- Carries the stepper that drives a liquid handler's probe up and down, inside a square aluminium housing. Its lower face is also the carriage's upper stop.
- Datum: the lead screw's axis. The stop face lies 328.5 mm above the housing's lower end.
- Motor, standing on top: pilot 22 mm, 2 high; four M3 threads, 4.5 deep, on a 26 mm square.
- Housing, inside: right and rear walls 18.5 from the axis, left wall 26.5, front wall 24.5. Triangular fillings take 10 mm off the front right corner and 4.5 off the rear right.
- Carriage, 11 to 18 left of the axis: its shoulder strikes from below, 14 to 18.5 in front of the axis. A blade, 18.5 to 23.5 in front, must rise past the plate.
- Loads: 44 N upward through the motor; 93 N when the motor stalls on the stop.
- 5 to 40 °C. 400 a year.

The plate has to hold the motor square to the housing, stop the carriage and let its blade go by. I mill it from 6061: 42 x 36 x 8 mm, from below, then face it and tap its edges in a jig.

- It touches the right and rear walls, which locate it. Two M3 threads in the right edge and one in the rear edge hold it. In an 8 mm edge each has 2.5 mm of metal above and below.
- The right-hand threads sit 7 mm to each side of the screw's axis. On the axis itself the drilling would end 0.7 mm from the motor's hole.
- The front edge lies 17.5 mm from the axis. That clears the blade by 1 mm and still covers 3.5 mm of the shoulder.
- A 22.1 mm hole centres the motor's pilot.
- Counterbores in the lower face sink the motor screws' heads, one of which the shoulder would otherwise strike.

CAD program (OpenSCAD, mm):

```openscad
// Z motor plate, in its place in the housing. The origin lies on the housing's front face, at its lower end;
// the lead screw's axis stands 14.5 mm to the right of it (+x) and 27.5 mm behind it (+y).

$fn = 96;

eps = 0.01;

// M3 screws
M = 3;
PITCH = 0.5;
CORE = 2.5;
CLEARANCE = 3.4;
COUNTERBORE = 6.2;

MOTOR_PITCH = 26;
PILOT = 22;

Z_LEFT = -15;
Z_SIDE = 51;
Z_WALL = 3;
Z_BACK = 46;
Z_RIGHT = Z_LEFT + Z_SIDE;
Z_SCREW_AT = [14.5, 27.5];
PLATE_T = 8;
MOTOR_PLATE = 328.5;
BLADE_BACK = 9;

SIDE_SCREW_L = 8;
REAR_SCREW_L = 10;
MOTOR_SCREW_GRIP = 4.5;


// A hole down from the origin, into a face that looks along +z
module drill(d, depth) {
    translate([0, 0, -depth])
        cylinder(d = d, h = depth + eps);
}

module thread(depth) {
    drill(M, depth);
    drill(CORE, depth + 2 * PITCH);
}

module tap(length, grip) {
    thread(length - grip + 1.5 * PITCH);
}

// Clearance hole, counterbored from below for the head
module clear_motor_screw() {
    translate([0, 0, -eps]) {
        cylinder(d = CLEARANCE, h = PLATE_T + 2 * eps);
        cylinder(d = COUNTERBORE, h = PLATE_T - MOTOR_SCREW_GRIP + eps);
    }
}

// A cross plate inside the housing; the carriage's blade passes in front of it.
module z_plate() {
    right = Z_RIGHT - Z_WALL;

    difference() {
        linear_extrude(PLATE_T)
            polygon([
                [-9, BLADE_BACK + 1],
                [right - 4, BLADE_BACK + 1],
                [right, BLADE_BACK + 5],
                [right, Z_BACK - 5],
                [right - 5, Z_BACK],
                [-9, Z_BACK]
            ]);

        // Plate side screws
        for (y = [-7, 7])
            translate([right, Z_SCREW_AT[1] + y, PLATE_T / 2])
                rotate([0, 90, 0])
                    tap(SIDE_SCREW_L, Z_WALL);

        // Plate rear screw
        translate([-5, Z_BACK, PLATE_T / 2])
            rotate([-90, 0, 0])
                tap(REAR_SCREW_L, Z_SIDE - Z_BACK);
    }
}


translate([0, 0, MOTOR_PLATE])
    difference() {
        z_plate();

        translate([Z_SCREW_AT[0], Z_SCREW_AT[1], 0]) {
            translate([0, 0, -eps])
                cylinder(d = PILOT + 0.1, h = PLATE_T + 2 * eps);

            // Z motor screws
            for (x = [-1, 1], y = [-1, 1])
                translate([x * MOTOR_PITCH / 2, y * MOTOR_PITCH / 2, 0])
                    clear_motor_screw();
        }
    }
```
